Please design the tub that carries everything in a pool-cleaning robot. Datum in mm: x from the middle plane, y rearward, z up from the pool floor. Four 11.85 mm wheel pins stand at y ±135, z 105; wheels begin at x ±172, and each pin takes 100 N at x 191. Each side has gear shafts in 8 mm bushes at y ±71, z 82, an idler at y 0, z 94, and covers screwed on at x 167. Two 109 mm brushes turn about y −180, z 54, out to x ±144. A 238 x 140 filter stands at z 37, centred on y −40.5; dirt enters it at y −82 through a 205 x 22 slot. A sealed motor block is lowered in behind it, with 29 mm noses at y 106, z 118. The body shell is screwed on too, at x 166.4, three screws a side. The brushes' middle support hangs from two screws at x 0, y −156 and −140. Two foam floats are screwed down in the tail, at y 196, z 76. Rubber flaps buttoned under the floor shut the drains while the block's pump sucks on the tub. Chlorinated water and sun; it must drain when lifted. 40,000 a year.

One piece has to hold all the axes true to each other, so I mould an open-topped tub in ASA, which stands sun. The walls are 3 to 4 mm, but thin to 2.4 mm at the foot of the sides beside the brushes, and slides form the sides with their bosses.

Each wheel pin is pressed into a 19.5 mm boss that reaches x 171.8, just short of the wheel, and three gussets brace it. At the boss's root 100 N x 44 mm = 4.4 N m, about 7 MPa even if the plastic worked alone.

The brushes get a bay open below and in front, with its roof at z 115, 7 mm above the blades. The inlet's throat rises to z 50, into the filter's floor, and a lip round it goes down to z 14 to draw close to the pool floor. The filter stands on three 4 mm ribs, so that water can leave through its bottom. Slots open at the top take the motor noses as the block comes down. Four windows in the floor drain the tub.

CAD program (CadQuery, mm):

```python
"""Chassis."""

import math
import cadquery as cq

WHEEL_R, WHEELBASE = 105, 270
TYRE_X = 172
MODULE = 2
RING_TEETH, PINION_TEETH, GEAR_TEETH, IDLER_TEETH = 85, 17, 33, 39
BRUSH_ANGLE = 229  # bearing of the brush from the front axle, from +y toward +z
SHAFT_Z = 82  # height of the transmission shafts
MOTOR_ANGLE = 46  # bearing of the drive motor from the rear transmission shaft
PUMP_TILT, BLOCK_AT = 52, (0, 80, 87)  # pump axis from upright toward the rear, middle of the block's flange


def polar(r, angle, at=(0, 0)):
    return (at[0] + r * math.cos(math.radians(angle)), at[1] + r * math.sin(math.radians(angle)))


def bearing(a, b):
    return math.degrees(math.atan2(b[1] - a[1], b[0] - a[0]))


def tan(angle):
    return math.tan(math.radians(angle))


RING_CENTRES = MODULE * (RING_TEETH - PINION_TEETH) / 2
FRONT_AXLE, REAR_AXLE = (-WHEELBASE / 2, WHEEL_R), (WHEELBASE / 2, WHEEL_R)  # y, z
BRUSH_AXIS = polar(RING_CENTRES, BRUSH_ANGLE, FRONT_AXLE)
SHAFT_Y = WHEELBASE / 2 - math.sqrt(RING_CENTRES**2 - (WHEEL_R - SHAFT_Z) ** 2)
FRONT_SHAFT, REAR_SHAFT = (-SHAFT_Y, SHAFT_Z), (SHAFT_Y, SHAFT_Z)
IDLER_AXIS = (0, SHAFT_Z + math.sqrt((MODULE * (GEAR_TEETH + IDLER_TEETH) / 2) ** 2 - SHAFT_Y**2))
MOTOR_AXIS = polar(MODULE * (GEAR_TEETH + PINION_TEETH) / 2, MOTOR_ANGLE, REAR_SHAFT)
BLOCK = cq.Location(BLOCK_AT, (1, 0, 0), -PUMP_TILT)  # the motor block's frame: its z is the pump axis
WALL, DRAFT, LEAD = 3, 0.75, 0.5  # LEAD: the chamfer that leads into a bore
COVE = WALL / 2
RIB_COVE = WALL / 4
SIDES = (-1, 1)
SCREW_PILOT, SCREW_CLEAR, SCREW_BOSS = 3.3, 4.5, 8.4  # for 4.2 mm thread-forming screws
SPLIT_Z, SIDE_X = 92, 170  # seam between body and side covers, and the half width there
TAIL_Y = 236
AXLE_D = 11.85
AXLE_HEAD = (18, 3)
AXLE_X = 143.7
SHAFT_D = 8
GEAR_X = 151
INNER_BUSH_X = 149.5
STUB_D = 8
SLEEVE_L = 12.5
SUPPORT_SCREWS = (-156, -140)
FLOOR_Z, CHASSIS_X, CHASSIS_TOP, ROOF_Z = 30, 147, 138, 115
CHEEK = [(-217, SPLIT_Z), (-214, 62, 80), (-202, FLOOR_Z, 8)]
RAMP = [(150, FLOOR_Z, 60), (TAIL_Y - 0.5, 78, 10), (TAIL_Y, SPLIT_Z)]
BAY = [(-230, 165), (-174, ROOF_Z, 20), (-121, ROOF_Z, 10), (-119, FLOOR_Z)]  # roof and rear wall of the brushes' bay
BAY_COVE = 1  # its corners leave the axles' heads their seat
INLET_Y, INLET, LIP, THROAT_Z, THROAT_WALL, LIP_Z = -82, (102.5, 11), (122.5, 19), 50, 2.5, 14  # half sizes of throat and suction lip
DRAINS, DRAIN, DRAIN_STEMS = [(side * 75, -20) for side in SIDES], (30, 11), (-24, 0, 24)
DRAIN_ROOTS = [(x, y - DRAIN[1] - 8) for x, y in DRAINS]
COVER_SCREWS = [(-150, 74), (-116, 50), (114, 58), (178, 78)]
BODY_SCREWS = [(-176, 128), (-100, 128), (168, 128)]
CHASSIS_FRONT = [(-206, CHASSIS_TOP), (-210, SPLIT_Z)]  # front edge of the side walls
AXLE_BOSS = 19.5
FLOOR_RIBS = (44, 128)
FLOAT_X = 96
FLOAT_SEAT = 76
FLOAT_SCREWS = [(u, 196) for u in (-26, 26)]
CAN_Y = -40.5
CAN = (119, 70)
CAN_Z = (FLOOR_Z + WALL + 4, 191)
STEM_HOLE = 4
BLOCK_SCREWS = [(5, 68), (-26, 22)]  # v, w of the screws in the chassis walls: above the side covers and clear of the gears
NOSE_D = 29


def turned(*profile):
    """A solid of revolution about z through points r, z."""
    return cq.Workplane("XZ").polyline(profile).close().revolve(360, (0, 0, 0), (0, 1, 0)).val()


def post(d, z0, z1, draft=DRAFT, at=(0, 0)):
    """A round post, d across at z0, that narrows toward z1 (or widens, if the draft is negative)."""
    solid = turned((0, z0), (d / 2, z0), (d / 2 - abs(z1 - z0) * tan(draft), z1), (0, z1))
    return solid.moved(cq.Location((at[0], at[1], 0)))


def pilot(d, mouth, floor, at=(0, 0)):
    """The cored hole of a thread-forming screw, d across halfway down."""
    return post(d + abs(floor - mouth) * tan(0.6), mouth, floor, 0.6, at)


def bore(d, z0, z1, lead=LEAD):
    """A plain hole from z0 to z1, with a lead-in at its first end; with a negative lead, a chamfered pin."""
    r = d / 2
    return turned((0, z0), (r + lead, z0), (r, z0 + math.copysign(lead, z1 - z0)), (r, z1), (0, z1))


def pad(x0, x1, y0, y1, z0, z1, r=0.0, draft=DRAFT):
    """A block with corner radius r, of these sizes at z0, that narrows toward z1."""
    sections = []
    for z, less in ((z0, 0), (z1, abs(z1 - z0) * tan(draft))):
        middle = ((x0 + x1) / 2, (y0 + y1) / 2, z)
        section = cq.Workplane("XY", origin=middle).rect(abs(x1 - x0) - 2 * less, abs(y1 - y0) - 2 * less).val()
        if r:
            section = section.fillet2D(max(r - less, 0.3), section.Vertices())
        sections.append(section)
    return cq.Solid.makeLoft(sections, True)


def outline(points):
    """A closed wire through points u, v; a third number rounds that corner."""
    wire = cq.Wire.makePolygon([cq.Vector(p[0], p[1], 0) for p in points], close=True)
    for u, v, *radius in points:
        if radius:
            corner = min(wire.Vertices(), key=lambda vertex: math.dist(vertex.toTuple(), (u, v, 0)))
            wire = wire.fillet2D(radius[0], [corner])
    return wire


def prism(wire, a, b, plane):
    """The wire drawn from a to b along the plane's normal."""
    start = cq.Workplane(plane).workplane(offset=a).plane
    return cq.Solid.extrudeLinear(wire.moved(cq.Location(start)), [], start.zDir * (b - a))


def hollows(part, where):
    """The edges whose middle passes the test where, and at which two faces meet in a hollow at over 30 degrees."""
    solid = part.solids().val()
    edges = []
    for edge in solid.Edges():
        middle = edge.positionAt(0.5)
        if not where(middle):
            continue
        faces = edge.ancestors(solid, "Face").Faces()
        if len(faces) != 2:
            continue
        a, b = (face.normalAt(middle).normalized() for face in faces)
        # a small step square to the bisector ends in material only at a hollow
        if a.cross(b).Length > 0.5 and solid.isInside(middle + (a - b) * 0.05):
            edges.append(edge)
    return edges


def both(shape):
    """A shape and its mirror image on the other side of the robot."""
    return [shape, shape.mirror("YZ")]


def across(points):
    """A half outline, completed on the other side of u = 0."""
    return [*points, *[(-p[0], *p[1:]) for p in reversed(points) if p[0]]]


def on_axis(axis, angle=0):
    """A place on a cross axis y, z: its z points outward on the left, its x at that bearing."""
    return cq.Location(cq.Plane((0, *axis), (0, *polar(1, angle)), (1, 0, 0)))


def under_ramp(lift=0.0):
    """All below the inner face of the chassis' rear ramp, raised by lift."""
    foot, top = ramp_inside(WALL)
    place = cq.Location((0, foot[0], foot[1] + lift), (1, 0, 0), bearing(foot, top))
    return pad(-200, 200, -100, 200, -100, 0, draft=0).moved(place)


def block_point(x, v, w):
    return (BLOCK * cq.Location((x, v, w))).toTuple()[0]


def wall_x(z):
    """Inner face of the chassis' side wall."""
    return CHASSIS_X - 4 + (z - FLOOR_Z) * tan(0.6)


def flank_x(z):
    return SIDE_X - (z - SPLIT_Z) * tan(DRAFT)


def chassis_side():
    top = [(TAIL_Y - WALL - 0.6, SPLIT_Z), (TAIL_Y - 18, CHASSIS_TOP), *CHASSIS_FRONT]
    return outline([*CHEEK, *RAMP, *top])


def ramp_inside(t):
    """Foot and top of the rear ramp behind a wall t thick, with their radii."""
    (y0, z0, r0), (y1, z1, r1), _ = RAMP
    return [(y0 - 0.27 * t, z0 + t, r0 - t), (y1 - t, z1 + 0.6 * t, r1 - t)]


def tub(t):
    """Side view of the inside of the tub, behind a wall t thick and open at the top."""
    bay = [(BAY[0][0] + 0.4 * t, BAY[0][1] + t), (BAY[1][0] + 0.4 * t, ROOF_Z + t, 20 - t), (BAY[2][0] + t, ROOF_Z + t, 10 + t), (BAY[3][0] + t, FLOOR_Z + t)]
    rear = [*ramp_inside(t), (TAIL_Y - t, SPLIT_Z + 1), (260, SPLIT_Z + 1), (260, 170), (BAY[0][0], 170)]
    return prism(outline(bay + rear), -200, 200, "YZ")


def chassis_room():
    return tub(WALL).intersect(prism(outline(across([(wall_x(z), z) for z in (FLOOR_Z, 180)])), -300, 300, "XZ"))


def brush_bay():
    side = outline([*BAY[:3], (BAY[3][0] + 0.3, FLOOR_Z - 10), (BAY[0][0], FLOOR_Z - 10)])
    front = outline(across([(AXLE_X + (WHEEL_R + AXLE_HEAD[0] / 2 - z) * tan(0.6), z) for z in (0, 180)]))
    return prism(side, -160, 160, "YZ").intersect(prism(front, -300, 300, "XZ"))


def inlet(half, z0, z1, more=0.0, draft=DRAFT):
    a, b = half[0] + more, half[1] + more
    return pad(-a, a, INLET_Y - b, INLET_Y + b, z0, z1, 4 + more, draft)


def nose_slot():
    (y, z), r = MOTOR_AXIS, NOSE_D / 2
    return (
        cq.Workplane("YZ")
        .moveTo(y - r, z)
        .threePointArc((y, z - r), (y + r, z))
        .lineTo(y + r + 1, z + 40)
        .lineTo(y - r - 1, z + 40)
        .close()
        .extrude(160, both=True)
    )


def wall_holes():
    """Place and diameter of each hole through a side wall."""
    return [(FRONT_AXLE, AXLE_D - 0.1), (REAR_AXLE, AXLE_D - 0.1), (FRONT_SHAFT, 8), (REAR_SHAFT, 8), (BRUSH_AXIS, SHAFT_D + 1), *[(block_point(0, *at)[1:], SCREW_CLEAR) for at in BLOCK_SCREWS]]


def chassis_bosses():
    """All that stands on the outside of the left wall."""
    x, idler_end = CHASSIS_X - 1, CHASSIS_X + SLEEVE_L - 0.1  # the washer clamps the sleeve
    gusset = prism(outline([(8, x), (21, x), (21, x + 2), (8, x + 17)]), -1, 1, "XZ")
    gusset = gusset.intersect(pad(0, 30, -1.1, 1.1, x, x + 20))
    bosses = cq.Workplane("XY")
    for axle, angles in ((FRONT_AXLE, (80, 180, 280)), (REAR_AXLE, (55, 0, 270))):
        bosses = bosses.union(post(AXLE_BOSS, x, TYRE_X - 0.2).moved(on_axis(axle)))
        for angle in angles:
            bosses = bosses.union(gusset.moved(on_axis(axle, angle)))
    for at in (FRONT_SHAFT, REAR_SHAFT):
        bosses = bosses.union(post(13, x, INNER_BUSH_X).moved(on_axis(at)))
    collar = post(15, x, GEAR_X - 0.5).cut(post(11.5, x, GEAR_X, -DRAFT))
    stub = bore(STUB_D, idler_end, x, -LEAD).cut(pilot(SCREW_PILOT, idler_end, x + 1))
    bosses = bosses.union(collar.moved(on_axis(IDLER_AXIS))).union(stub.moved(on_axis(IDLER_AXIS)))
    for at, end in [(at, SIDE_X - WALL) for at in COVER_SCREWS] + [(at, flank_x(at[1]) - WALL - 0.1) for at in BODY_SCREWS]:
        boss = post(SCREW_BOSS, end, x, -DRAFT).cut(pilot(SCREW_PILOT, end, x + 2))
        bosses = bosses.union(boss.moved(on_axis(at)))
    return bosses.val()


def ramp_bosses():
    """What stands on the ramp: the floats' bosses."""
    spots = [((side * FLOAT_X + u, y), FLOAT_SEAT) for side in SIDES for u, y in FLOAT_SCREWS]
    foot, end = ramp_inside(WALL)
    bosses = cq.Workplane("XY")
    for at, top in spots:
        bottom = foot[1] + (at[1] - foot[0]) * tan(bearing(foot, end)) - 1
        bosses = bosses.union(post(SCREW_BOSS, top, FLOOR_Z, -DRAFT, at).cut(pilot(SCREW_PILOT, top, bottom, at)))
    return bosses.cut(under_ramp(-1))


floor = FLOOR_Z + WALL
chassis = cq.Workplane(obj=prism(chassis_side(), -CHASSIS_X, CHASSIS_X, "YZ")).cut(chassis_room())
chassis = chassis.newObject(hollows(chassis, lambda at: abs(at.x) < CHASSIS_X - 2)).fillet(COVE)
chassis = chassis.cut(brush_bay())
chassis = chassis.newObject(hollows(chassis, lambda at: abs(at.x) < CHASSIS_X - 2)).fillet(BAY_COVE)
chassis = chassis.cut(nose_slot())

chassis = (
    chassis.union(inlet(INLET, floor - 1, THROAT_Z, THROAT_WALL))
    .union(inlet(LIP, FLOOR_Z + 1, LIP_Z, 2.2).cut(inlet(LIP, FLOOR_Z, LIP_Z, draft=-DRAFT)))
    .cut(inlet(INLET, FLOOR_Z - 1, THROAT_Z + 1))
)
for x in (-115, 0, 115):  # the canister stands on these ribs
    chassis = chassis.union(pad(x - 1, x + 1, CAN_Y - 15, CAN_Y + CAN[1] - 5, floor - 1, CAN_Z[0]))
for y in FLOOR_RIBS:  # against the pump's suction
    chassis = chassis.union(pad(12 - CHASSIS_X, CHASSIS_X - 12, y - 1.1, y + 1.1, floor - 1, floor + 20))
chassis = chassis.newObject(
    hollows(chassis, lambda at: at.z < floor - 1 or at.z < floor + 1 and at.y > INLET_Y + LIP[1])
).fillet(RIB_COVE)  # the throat's root stays square for its seal

for x, y in DRAINS:
    for way in SIDES:
        chassis = chassis.cut(pad(x + way * 1.5, x + way * DRAIN[0], y - DRAIN[1], y + DRAIN[1], FLOOR_Z, floor, 3, 0))
chassis = chassis.cut(
    cq.Workplane("XY", origin=(0, 0, FLOOR_Z))
    .pushPoints([(x + u, y) for x, y in DRAIN_ROOTS for u in DRAIN_STEMS])
    .circle(STEM_HOLE / 2)
    .extrude(WALL)
)
chassis = chassis.union(ramp_bosses())
chassis = chassis.cut(
    cq.Workplane("XY", origin=(0, 0, ROOF_Z))
    .pushPoints([(0, y) for y in SUPPORT_SCREWS])
    .circle(SCREW_CLEAR / 2)
    .extrude(WALL)
)

for bosses in both(chassis_bosses()):
    chassis = chassis.union(bosses)
for at, d in wall_holes():
    chassis = chassis.cut(cq.Workplane("YZ").pushPoints([at]).circle(d / 2).extrude(TYRE_X, both=True))
for at, d, x in ((FRONT_SHAFT, 8, INNER_BUSH_X), (REAR_SHAFT, 8, INNER_BUSH_X), (BRUSH_AXIS, SHAFT_D + 1, CHASSIS_X)):
    for lead_in in both(bore(d, x, x - 1).moved(on_axis(at))):
        chassis = chassis.cut(lead_in)

result = chassis
```
